Four loose cores, a bundle 5.5 mm across, pass through the middle of a robot joint whose motor shaft spins round them at 3,200 rpm. They need a tube that turns with the joint's output and also carries its position magnet.

Depths count backwards from the floor of a counterbore in the output flange. The counterbore is 9.2 mm wide and 2 deep, and below it an 8 mm bore runs to 2.5. A rubber shaft seal for 8 mm runs on the tube from 27.5 to 30.5. The motor shaft's bore, 9 mm, surrounds it from 30.5 to 68.3. A ball bearing of 8 mm bore supports it from 68.5 to 72. The magnet ring, bore 7.5 and 1.5 thick, must sit at 72.5 to 74, and its field must not be disturbed. A fixed bush begins at 74.8. Yearly need: 160.

The neighbours leave room for a thin tube of 7.98 mm outside, which clears the spinning shaft by 0.5. A 6.5 mm bore gives the cores 1 mm to spare and leaves a wall of 0.74.

At the front a 9 mm head drops into the counterbore and fixes the depth; its mouth is flared to 7.7 so that the cores do not rub on an edge. Retaining compound in the 8 mm bore holds the tube to the flange; without it the drag of seal and bearing could turn the tube, and the magnet with it. At 72.5 the tube steps down to 7.48, and that shoulder places the magnet ring. The tube ends flush with the ring, 0.8 before the fixed bush.

The shoulder goes in through the seal, whose lip a sharp outer edge can cut. So that edge has a radius of 0.1, which leaves the ring 0.14 of shoulder; and a tapered cap, 7.9 across, covers the tip while the tube is pushed in. The cap passes the bearing's 8 mm bore too, and is pulled off behind it before the ring goes on.

Stainless 303 does not rust under the seal's lip and is practically non-magnetic, so it does not short the ring's field as plain steel would. The tube is turned from bar against a centre, because it is slender, and drilled from both ends. Where the seal runs it is then polished to Ra 0.2 to 0.8 µm, with no spiral marks left, as these can pump grease past the lip.

The model, in CadQuery:

```python
"""Cable tube 20."""

import cadquery as cq

EDGE = 0.15  # lead-in on turned edges

# z points out of the housing, from the seam at z = 0
ROLLER_TOP = 6
ROLLER_WIDTH = 11  # crossed roller bearing
CUP = 21.5  # flexspline, from its boss to the circular spline
SPLINE_WIDTH = 7.5  # circular spline
STACK = 12  # motor
MOTOR_WALL, WINDING, REAR_PLATE, STANDOFF = 4, 3, 4.5, 8
SLIP = 0.02
TUBE_SEAT = 8
TUBE_BORE = 6.5
TUBE_HEAD = (9, 2)
WELL_Z = 7.5
OUTPUT_RING = (7.5, 17.5)
ENCODER_T = 1.5
ENCODER_GAP = 2

motor_z = ROLLER_TOP - ROLLER_WIDTH - CUP - SPLINE_WIDTH
stack_z = motor_z - MOTOR_WALL - 0.5 - WINDING
rear_z = stack_z - STACK - WINDING - 1.5
brake_z = rear_z - REAR_PLATE


def make_cable_tube():
    """Its head stops it in the output flange; its far end runs in a bearing, and has a shoulder for the output's magnet ring. z = 5.5 is the floor of the flange's counterbore, and depths count from there toward -z."""
    (head, deep), shank, tip = TUBE_HEAD, TUBE_SEAT - SLIP, OUTPUT_RING[0] - SLIP
    seat = brake_z + ENCODER_GAP + ENCODER_T - STANDOFF
    profile = [
        (TUBE_BORE, seat - ENCODER_T), (tip, seat - ENCODER_T), (tip, seat), (shank, seat),
        (shank, WELL_Z - deep), (head, WELL_Z - deep), (head, WELL_Z - 0.1),
        (TUBE_BORE + 1.2, WELL_Z - 0.1), (TUBE_BORE, WELL_Z - 1.2),
    ]
    return (
        cq.Workplane("XZ")
        .polyline([(d / 2, z) for d, z in profile])
        .close()
        .revolve(360, (0, 0), (0, 1))
        # the ring's shoulder goes in through the seal's lip
        .edges(cq.selectors.RadiusNthSelector(-2)).edges("<Z").fillet(0.1)
        .faces("<Z").edges().chamfer(EDGE)
        # both rims of the head
        .edges(cq.selectors.RadiusNthSelector(-1)).chamfer(EDGE)
    )


result = make_cable_tube()
```
